Leaves and crop wires must slide past the right-hand air outlet of a robot that travels along a greenhouse rail, and this part fends them off. The outlet ends 280 mm from the machine's middle and blows outward behind the flat front wall of its duct. Two M6 bolts stand out of that wall at mid-height, 144 and 260 mm from the middle, each in a 12 mm bush that rests on the wall. The part must stay within 525 mm of the middle, leave the air stream free, and take a 100 N knock along the rail at its free end without a lasting bend.

A leaf needs a smooth, round edge with no end to catch on, so the guard is a single tube that runs outward in front of the duct and then curls down and back. It lies beside the outlet, not across it.

The tube is 32 x 1.5 in 6061-T4, which bends more readily than T6. The bend has a 133 mm radius, about four diameters, and turns 142 degrees. Its outside reaches 476 mm from the middle. The tip is mitred.

On the wall side the holes are 12.2 mm, so the bushes pass in and bear on the far wall; there the holes are 6.6. The bolts then cannot crush the tube. The tip is 149 mm beyond the outer bolt and 238 below it, so the knock bends that section with 14.9 N m and twists it with 23.8. With the holes taken out its modulus is about 650 mm³, which gives 23 MPa in bending; the twist adds about 11 MPa of shear.

CAD program (CadQuery, mm):

```python
"""Right guard tube. Starts along x and curls toward -y; its bushes enter from -z.

Origin on the tube's axis at its inner end, 122 mm from the machine's middle; x points outward, y up, and -z toward the duct's wall.
"""

import cadquery as cq

CLEAR = {3: 3.4, 4: 4.5, 5: 5.5, 6: 6.6, 8: 9}  # clearance holes
GUARD_D, GUARD_WALL, GUARD_R, GUARD_TURN, GUARD_MITRE = 32, 1.5, 133, 142, 28
GUARD_X, GUARD_STRAIGHT, GUARD_BOLTS = 122, 205, (144, 260)
GUARD_BUSH_D = 12

GUARD_TIP = cq.Location((GUARD_STRAIGHT, -GUARD_R, 0), (0, 0, 1), -GUARD_TURN) * cq.Location(
    (0, GUARD_R, 0), (0, 0, 1), -GUARD_MITRE
)  # x points out of the mitred end
GUARD_BEND = GUARD_TURN + 5
GUARD_HOLES = [(x - GUARD_X, 0) for x in GUARD_BOLTS]

straight = (
    cq.Workplane("YZ")
    .circle(GUARD_D / 2)
    .circle(GUARD_D / 2 - GUARD_WALL)
    .extrude(GUARD_STRAIGHT)
)
bend = (
    cq.Workplane("YZ", origin=(GUARD_STRAIGHT, 0, 0))
    .circle(GUARD_D / 2)
    .circle(GUARD_D / 2 - GUARD_WALL)
    .revolve(GUARD_BEND, (-GUARD_R, 0, 0), (-GUARD_R, -1, 0))
)
mitre = cq.Workplane("XY").box(
    2 * GUARD_D, 2 * GUARD_D, 2 * GUARD_D, centered=(False, True, True)
)
bolts = (
    cq.Workplane("XY")
    .pushPoints(GUARD_HOLES)
    .circle(CLEAR[6] / 2)
    .extrude(GUARD_D, both=True)
)
bushes = (
    cq.Workplane("XY")
    .pushPoints(GUARD_HOLES)
    .circle((GUARD_BUSH_D + 0.2) / 2)
    .extrude(-GUARD_D)
)

guard = (
    straight.union(bend)
    .cut(cq.Workplane(obj=mitre.val().moved(GUARD_TIP)))
    .cut(bolts)
    .cut(bushes)
)

result = guard
```
